This part joins a wheel to a 20 mm axle on a skid-steer vehicle. Measure outward from the outer face of the bearing's inner ring, which is 28 mm across and must be clamped axially by the part. The axle ends at 38.7 mm, with an M10 thread in its end and a key 6 mm wide and 36 mm long from 1.2 to 37.2 mm, standing 2.5 mm proud. The wheel's inner face lies at 32.2 mm; its disc is 4 mm thick, with a 36 mm centre hole and three holes for M8 bolts on a 90 mm circle. One wheel may have to take the motor's whole peak of 90 N m. Floors are dry but dusty. 120 a year.

Torque enters by the key and leaves by three bolts, while the M10 end screw has to press the hub on the bearing. At 90 N m the key pushes with 90 / 0.01 = 9 kN. On 2.5 x 30 mm of straight flank that is 120 MPa, which C45 steel bears well. The part is turned in two chuckings, then reamed and broached, and blackened.

A 40 mm boss reaches back to the bearing ring. The hub is 39.7 mm long and so stands 1 mm beyond the axle's end: the end screw's washer bears on the hub and clamps it.

The flange is 106 mm across and 10 mm thick, tapped through for the M8 bolts. A 35.7 mm pilot, 7.5 mm long, centres the wheel and carries it while the bolts are put in.

The part in CadQuery (millimetres):

```python
"""Hub. z runs outward along the axle from the vehicle's middle plane; the outer face of the bearing's inner ring lies at z = 243.3."""

import cadquery as cq

TRACK = 555
TUB_Y = 210
AXLE_D = 20
UNIT_RING = (28.2, 2.3, 33.3)
AXLE_TO = 282
HUB_KEY = (6, 6, 36, 3.5, 262.5)
RIM_T = 2
RIM_BORE = 36
WHEEL_PCD = 90
HUB_D = 106
HUB_T = 10
HUB_FROM = TUB_Y + UNIT_RING[2]
HUB_FACE = TRACK / 2 - RIM_T
HUB_TO = AXLE_TO + 1
LEAD = 0.5


def keyway(key, shaft_d, low, high):
    """Broached through a hub."""
    top = shaft_d / 2 - key[3] + key[1] + 0.3
    return (
        cq.Workplane("XY", origin=(0, 0, low))
        .center(0, top / 2)
        .rect(key[0] + 0.05, top)
        .extrude(high - low)
    )


bore, pilot = AXLE_D / 2, RIM_BORE / 2 - 0.15

barrel = (
    cq.Workplane("XY", origin=(0, 0, HUB_FROM))
    .circle(20)
    .extrude(HUB_FACE - HUB_T - HUB_FROM)
    .faces("<Z").edges()
    .chamfer(1)
)
flange = (
    cq.Workplane("XY", origin=(0, 0, HUB_FACE - HUB_T))
    .circle(HUB_D / 2)
    .extrude(HUB_T)
    .edges("%CIRCLE")
    .chamfer(1)
)
spigot = (
    cq.Workplane("XY", origin=(0, 0, HUB_FACE))
    .circle(pilot)
    .extrude(HUB_TO - HUB_FACE)
    .faces(">Z").edges()
    .chamfer(1)
)
wheel_bolts = (
    cq.Workplane("XY", origin=(0, 0, HUB_FACE - HUB_T))
    .polarArray(WHEEL_PCD / 2, 0, 360, 3)
    .circle(8 / 2)
    .extrude(HUB_T + 1)
)

hub = (
    barrel.union(flange)
    .union(spigot)
    .cut(cq.Workplane("XY", origin=(0, 0, HUB_FROM)).circle(bore).extrude(HUB_TO - HUB_FROM))
    .faces("<Z").edges(cq.selectors.RadiusNthSelector(0))
    .chamfer(LEAD)
    .cut(keyway(HUB_KEY, 2 * bore, HUB_FROM, HUB_TO))
    .cut(wheel_bolts)
)

result = hub
```
